A protective window shields the lenses of a laser cutting head from spatter. Operators change it often, and the beam must stay centred when they do.

Heights from the head's underside, down being negative:

- Head: a 34.5 mm bore, 18 mm deep. A lens cell fills its top 8.7 mm and must still slide sideways. Three M3 threads lie on a 46 mm circle at 90°, 225° and 315°.
- Window: silica, 28 × 4 mm, with an O-ring of 24 × 2.5 mm below it. It must not fall out when the head is opened.
- The tube below has an insulating bush that meets this part at −20 mm; its 28 mm nose goes 7 mm further up. An M39×1 nut draws it tight. The bush has a slot for a 2 mm pin, 16.6 mm from the axis at 90°.
- Beam: 22 mm clear.
- Gas below the window: 10 bar.

Make 400 a year.

The holder stays on the head while the window is changed, so nothing that centres the beam is disturbed. Its spigot of 34.46 mm enters the head's bore by 9.15 mm and leaves the lens cell 0.15 mm of play to slide. A collar, 52 mm across and 4 mm thick, takes the three screws, whose uneven angles allow only one position.

Inside, the window rests against a step from 28.1 to 23 mm. Gas pushes it there with at most 1 N/mm² × 620 mm² = 620 N. A groove of 29.4 mm just below catches the O-ring, which keeps the window in place while the tube is off.

Outside is the M39×1 thread, 11 mm long, with a relief above it for the threading tool. The nut's pull and the push on the window balance within this part, so the three M3 screws hardly feel the gas.

A reamed 2 mm hole in the lower end holds the pin that clocks the tube. The part is turned from aluminium and anodised.

CAD program (FreeCAD, mm):

```python
"""Window holder."""

import math
import FreeCAD as App
import Part
from FreeCAD import Vector

LEAD_IN = 0.5
SLIP = 0.04
CLEARANCE = {3: 3.4, 4: 4.5, 5: 5.5, 6: 6.6, 8: 9, 10: 11, 12: 13.5, 16: 18}
LENS = 28
LENS_T = 4
BEAM_BORE = 23
HOLDER_SPIGOT = 34.5
LENS_CELL_L = 8.7
HOLDER_COLLAR, HOLDER_CIRCLE, HOLDER_ANGLES, HOLDER_L, HOLDER_PIN = (52, 4), 46, (90, 225, 315), 20, (2, 16.6)  # pin: diameter, radius
UNION_THREAD = 39
WINDOW_SEAT = -7


def polar(radius, angle):
    return radius * math.cos(math.radians(angle)), radius * math.sin(math.radians(angle))


def steps(start, *sections):
    """The line of a stepped shaft or bore: where it starts, then (diameter, where that ends)."""
    starts = [start, *(z for _, z in sections)]
    return [p for (d, z), z0 in zip(sections, starts) for p in ((d, z0), (d, z))]


def half_section(outer, inner):
    """The corners of a turned piece, in the XZ plane; its square outside edges are chamfered."""
    points, out = [Vector(d / 2, 0, z) for d, z in [*outer, *inner[::-1]]], []
    for k, p in enumerate(points):
        a, b = points[k - 1] - p, points[(k + 1) % len(points)] - p
        square = abs(a.dot(b)) < 1e-6 and a.cross(b).y > 0 and min(a.Length, b.Length) > 2.4 * LEAD_IN
        out += [p + a * (LEAD_IN / a.Length), p + b * (LEAD_IN / b.Length)] if square else [p]
    return out


def revolved(points, centre=Vector(0, 0, 0)):
    """The solid that a closed outline sweeps round the vertical axis through centre."""
    face = Part.Face(Part.makePolygon([*points, points[0]]))
    return face.revolve(centre, Vector(0, 0, 1), 360)


CELL_DEPTH = 18
HOLDER_NOSE, HOLDER_THREAD_L = CELL_DEPTH - LENS_CELL_L - 0.15, 11  # the cell slides on the nose
WINDOW_UNDER = WINDOW_SEAT - LENS_T  # its O-ring snaps into a groove, and keeps the window in while the tube is off
outer = steps(-HOLDER_L, (UNION_THREAD, HOLDER_THREAD_L - HOLDER_L), (UNION_THREAD - 1.6, -HOLDER_COLLAR[1]), (HOLDER_COLLAR[0], 0),
              (HOLDER_SPIGOT - SLIP, HOLDER_NOSE))
inner = steps(-HOLDER_L, (LENS + 0.1, WINDOW_UNDER - 2.1), (LENS + 1.4, WINDOW_UNDER), (LENS + 0.1, WINDOW_SEAT), (BEAM_BORE, HOLDER_NOSE))
piece = revolved(half_section(outer, inner))

# screw holes through the collar
cuts = [Part.makeCylinder(CLEARANCE[3] / 2, HOLDER_COLLAR[1] + 2, Vector(*polar(HOLDER_CIRCLE / 2, a), -HOLDER_COLLAR[1] - 1))
        for a in HOLDER_ANGLES]

# reamed pin hole, 5 deep, with the drill's end beyond it
r, y = HOLDER_PIN[0] / 2, HOLDER_PIN[1]
line = [(0, -1), (r, -1), (r, 5), (r - 0.1, 5), (r - 0.1, 6), (0, 6 + 0.6 * (r - 0.1))]
cuts.append(revolved([Vector(x, y, z - HOLDER_L) for x, z in line], Vector(0, y, 0)))

result = piece.cut(cuts)
Part.show(result)
```
